- Keeps dust and splashes out of a robot's connector box, at the joint between a removable panel and the cast box.
- Panel: flat aluminium, 163 x 194 mm, corners R4.
- Box mouth: 133 x 164 mm, corners R10, centred on the panel, with a milled face around it.
- Eight M4 screws pass through the joint. From the middle of the panel's top edge they lie 7.5 and 155.5 mm down at 0 and ±86 mm across, and 81.5 mm down at ±90 mm.
- The screws draw the panel to 1.25 mm from the box.
- Traces of grease are likely; the panel is opened for repairs and closed again.
- 200 a year.

A flat frame between two flat faces is enough here. NBR stands up to grease and recovers when the panel is opened. At 200 a year a laser cuts it from sheet, and no die or mould has to be paid for.

The sheet is 1.5 mm thick. Drawn down to 1.25 mm it is squeezed by 0.25 / 1.5 = 17%, which closes small marks in the milled face without pushing the rubber out.

The outline follows the panel and the opening follows the box mouth, which leaves a frame 15 mm wide. The Ø4.5 holes clear the M4 screws and keep at least 4.7 mm of rubber on either side, so the seal runs unbroken inside the screws.

The part in build123d (millimetres):

```python
"""Gasket."""

import math
from build123d import *

def sin(angle):
    return math.sin(math.radians(angle))


def tan(angle):
    return math.tan(math.radians(angle))


CLEAR = {3: 3.4, 4: 4.5, 5: 5.5, 6: 6.6, 8: 9, 10: 11, 14: 15.5}
PANEL_LENGTH = 163
PANEL_HALF = 97
PANEL_RIM = 15
GASKET_THICK = 1.5
PANEL_POINTS = [(s, y) for s in (7.5, PANEL_LENGTH - 7.5) for y in (-86, 0, 86)] + [(PANEL_LENGTH / 2, y) for y in (-90, 90)]


def corner_path(corners):
    """Corners (x, y), or (x, y, radius), or (x, y, -chamfer), as runs of one point, two (a chamfer) or three (an arc)."""
    runs = []
    for before, here, after in zip([corners[-1], *corners], corners, [*corners[1:], corners[0]]):
        p, size = Vector(*here[:2]), here[2] if len(here) > 2 else 0
        a, b = (Vector(*before[:2]) - p).normalized(), (Vector(*after[:2]) - p).normalized()
        half = a.get_angle(b) / 2
        if size > 0:
            runs.append([p + a * (size / tan(half)), p + (a + b).normalized() * (size / sin(half) - size), p + b * (size / tan(half))])
        else:
            runs.append([p - a * size, p - b * size] if size else [p])
    return runs


def outline(corners):
    """The face inside corner_path, looking along +z."""
    if sum(a[0] * b[1] - a[1] * b[0] for a, b in zip(corners, [*corners[1:], corners[0]])) < 0:
        corners = corners[::-1]
    runs, edges = corner_path(corners), []
    for run, following in zip(runs, [*runs[1:], runs[0]]):
        if len(run) > 1:
            edges.append(Edge.make_line(*run) if len(run) == 2 else Edge.make_three_point_arc(*run))
        if (following[0] - run[-1]).length > 1e-6:
            edges.append(Edge.make_line(run[-1], following[0]))
    return Face(Wire(edges))


def span(x0, x1, y0, y1, radius=0):
    return outline([(x0, y0, radius), (x1, y0, radius), (x1, y1, radius), (x0, y1, radius)])


def panel_outline():
    return span(0, PANEL_LENGTH, -PANEL_HALF, PANEL_HALF, 4)


with BuildPart() as gasket:
    with BuildSketch():
        add(panel_outline())
        add(span(PANEL_RIM, PANEL_LENGTH - PANEL_RIM, PANEL_RIM - PANEL_HALF, PANEL_HALF - PANEL_RIM, 10), mode=Mode.SUBTRACT)
        with Locations(PANEL_POINTS):
            Circle(CLEAR[4] / 2, mode=Mode.SUBTRACT)
    extrude(amount=GASKET_THICK)

result = gasket.part
```
